A 10 mm ground rod leaves an air cylinder through the end cap. One piece must keep the air in and the dirt out.

Its place is a closed groove in the cap, 16.2 mm in diameter and 4.2 mm wide. Zero is the groove's inner floor, where the pressure arrives through an 11 mm hole around the rod. On the outside a 1.6 mm thick collar with a 14.2 mm opening closes the groove; the cap's face is at 5.8 mm. The piece goes in through that opening and must stay there without any retainer.

Pressure is 1 to 10 bar, speed up to 500 mm/s, temperature -20 to +80 °C. It is greased once, at assembly. Yearly need: 20,000.

Polyurethane of 94 Shore A folds enough to pass the opening, then springs out behind the collar and stays. It also resists wear from a rod that carries dirt.

The foot is a cup that opens toward the pressure, so air spreads its two lips. Drawn free, they reach 0.2 mm into the groove wall and 0.2 mm into the rod. The inner lip starts 0.5 mm above the floor, which lets air into the cup. Between the inner lip and the wiper the bore is relieved by 0.2 mm a side, so only those two edges rub.

A 14.2 mm neck fills the opening. The wiper reaches 0.15 mm into the rod and ends at 6 mm, 0.2 mm proud of the cap, where dirt can fall away. The mould fills through a diaphragm over the wiper, all round at once and without a weld line; a knife then trims it and leaves a sharp wiping edge.

The part in build123d (millimetres):

```python
"""Rod seal."""

from build123d import *

SEAL_OPENING = 14.2
SEAL_GROOVE_D, SEAL_GROOVE_W = 16.2, 4.2  # the usual closed groove of a snap-in seal-wiper for a 10 mm rod
BUSH_BORE = 10
SEAL_H = 6
SEAL_FACE = 5.5
WIPER_D, WIPER_FOOT_D = 11.2, 12
SEAL_GRIP, WIPER_GRIP = 0.2, 0.15  # the lips are drawn free, this far into rod and groove
SEAL_LEG, SEAL_CUP, SEAL_LIP_Z = 1, 2.2, 0.5  # the cup faces the pressure
SEAL_LAND, SEAL_NIB, SEAL_RELIEF, SEAL_DRAFT = 0.5, 0.2, 0.2, 0.05


def half_section(*points):
    """A sketch of (radius, height) points, to revolve about Z."""
    with BuildSketch(Plane.XZ) as section:
        with BuildLine():
            Polyline(*points, close=True)
        make_face()
    return section.sketch


def rod_seal_sides():
    """The rod seal's half section in two runs: outside from the foot to the wiper's edge, then down the bore and back through the cup."""
    groove, neck, rod = SEAL_GROOVE_D / 2, SEAL_OPENING / 2, BUSH_BORE / 2
    outer_lip, inner_lip, wiper, relief = groove + SEAL_GRIP, rod - SEAL_GRIP, rod - WIPER_GRIP, rod + SEAL_RELIEF
    outside = [(outer_lip, SEAL_NIB), (outer_lip, SEAL_NIB + SEAL_LAND), (groove, SEAL_CUP), (groove - SEAL_DRAFT, SEAL_GROOVE_W), (neck, SEAL_GROOVE_W),
               (neck - SEAL_DRAFT, SEAL_FACE), (WIPER_FOOT_D / 2, SEAL_FACE), (WIPER_D / 2, SEAL_H), (wiper, SEAL_H)]
    inside = [(wiper, SEAL_H - SEAL_LAND), (relief, SEAL_GROOVE_W), (relief, SEAL_CUP + SEAL_LAND), (inner_lip, SEAL_LIP_Z + SEAL_LAND), (inner_lip + SEAL_NIB, SEAL_LIP_Z),
              (inner_lip + SEAL_LEG, SEAL_LIP_Z), (relief + SEAL_LEG, SEAL_CUP), (groove - SEAL_LEG, SEAL_CUP), (outer_lip - SEAL_LEG, 0), (outer_lip - SEAL_NIB, 0)]
    return outside, inside


outside, inside = rod_seal_sides()
with BuildPart() as seal:
    revolve(half_section(*outside, *inside), Axis.Z)

result = seal.part
```
